The load carriage of an undersea crawler is a welded aluminium frame, 622 mm high. It needs an upright at each end, two a year.

Measured up from the carriage's foot:
- a bottom box beam fills 0 to 76.2 mm and a top one 545.8 to 622 mm; both are 50.8 mm front to back, with open ends that the upright should cover;
- three rungs meet the upright's inner face, centred at 178, 334 and 460 mm, each up to 50.8 mm front to back.

The payload pulls down with 893 N, 406 mm ahead of the beams' front face. Other uprights share this, but assume one end upright may have to take all of its bending. The ends of the carriage also meet rocks first. It works in sea water.

Nothing here needs a hollow section, and a solid bar stands up better to knocks. I take 50.8 × 12.7 mm flat bar in aluminium 6061-T6, which welds to the beams and rungs. Its width equals theirs front to back, so it closes the box beams' ends and finishes flush.

The payload acts 406 + 25 = 431 mm ahead of the bar's middle, which makes 385 N m. The bar stands with its 50.8 mm side in line with that bending, so its section modulus is 5,460 mm³ and the stress is 70 MPa if it carries everything. Metal beside a weld bears about 115 MPa.

It is sawn square to 622 mm, the carriage's full height. There are no holes: every joint is a weld, and a solid bar has nothing to drain.

The model, in FreeCAD:

```python
"""Outer post."""

import FreeCAD as App
import Part
from FreeCAD import Vector

SQUARE = 50.8
FLAT = 12.7  # carriage flat bar
CARRIAGE_H = 622

# along X, SQUARE along Y
result = Part.makeBox(CARRIAGE_H, SQUARE, FLAT, Vector(0, -SQUARE / 2, -FLAT / 2))
Part.show(result)
```
